Switchgear plates stand upright in the upper bays of an air shower's walls. Two of this part hold one plate by its sides. Heights in mm are from the plate's middle, sideways positions from the middle of the bay.

- The plate is 2 thick. Its back lies on this part, and it comes off toward the passage with four M6 screws, 306 to either side and 123 above and below the middle.
- There is sheet-metal deck below, its top face at -178.5, and a sheet-metal pan above, its underside at 214.5.
- One plate also carries switches on its back, on a rail that ends 290 from the middle of the bay.
- A full plate weighs about 6.5 kg: 6.5 x 9.81 / 2 = 32 N on each side, plus the push of a hand on the switches.
- Dry room air, 5 to 40 °C.
- 480 are needed each year.

Deck and pan are 393 mm apart, and a post between them can be welded at both ends. Stock angle of S235, 25 x 25 x 3, is sawn to that length. One leg faces the passage and takes the plate; the other runs back and stiffens it against a hand on the switches.

The screws sit in the middle of the front leg, so it reaches 12.5 to each side of them. Its inner edge is then 306 - 12.5 = 293.5 from the middle of the bay, 3.5 clear of the switch rail. A 40 mm leg, centred the same way, would reach 286 and run into the rail.

Two M6 threads, 246 apart, are tapped straight into the 3 mm leg. They give three turns each, and the plate comes off from the front with no nut to hold behind it. The threads are masked when the module is powder-coated.

The model, in OpenSCAD:

```openscad
// Gear angle. It stands between top deck and top pan, and its face on x = 0 takes the plate.
// z = 0 is the plate's middle; y = 0 is the line of the screws, 306 from the middle of the bay.

$fn = 96;

PASSAGE_H = 2000;
SHEET = 1;
LIP = 20;
HEAD_RAIL_H = 55;
GAP = 2;
UPPER_JOINT = 1625;
COVER_TOP = PASSAGE_H - HEAD_RAIL_H - GAP;
COVER_BOTTOM = UPPER_JOINT + GAP / 2;
COVER_Z = (COVER_TOP + COVER_BOTTOM) / 2;
TOP_DECK_Z = UPPER_JOINT - LIP;
GEAR_SCREWS = [612, 246];
GEAR_ANGLE = 25;
GEAR_ANGLE_T = 3;
GEAR_ANGLE_Z = [TOP_DECK_Z + SHEET - COVER_Z, PASSAGE_H - SHEET - COVER_Z];

function row_of(count, pitch) = [for (k = [0 : count - 1]) (k - (count - 1) / 2) * pitch];

// A hole along x that reaches so far to both sides of its place.
module hole(d, reach = 4) {
    rotate([0, 90, 0])
        cylinder(d = d, h = 2 * reach, center = true);
}

low = GEAR_ANGLE_Z[0];
high = GEAR_ANGLE_Z[1];

difference() {
    translate([0, -GEAR_ANGLE / 2, low])
        linear_extrude(high - low)
            union() {
                square([GEAR_ANGLE_T, GEAR_ANGLE]);
                square([GEAR_ANGLE, GEAR_ANGLE_T]);
            }
    for (z = row_of(2, GEAR_SCREWS[1]))
        translate([0, 0, z])
            hole(6);  // tapped M6
}
```
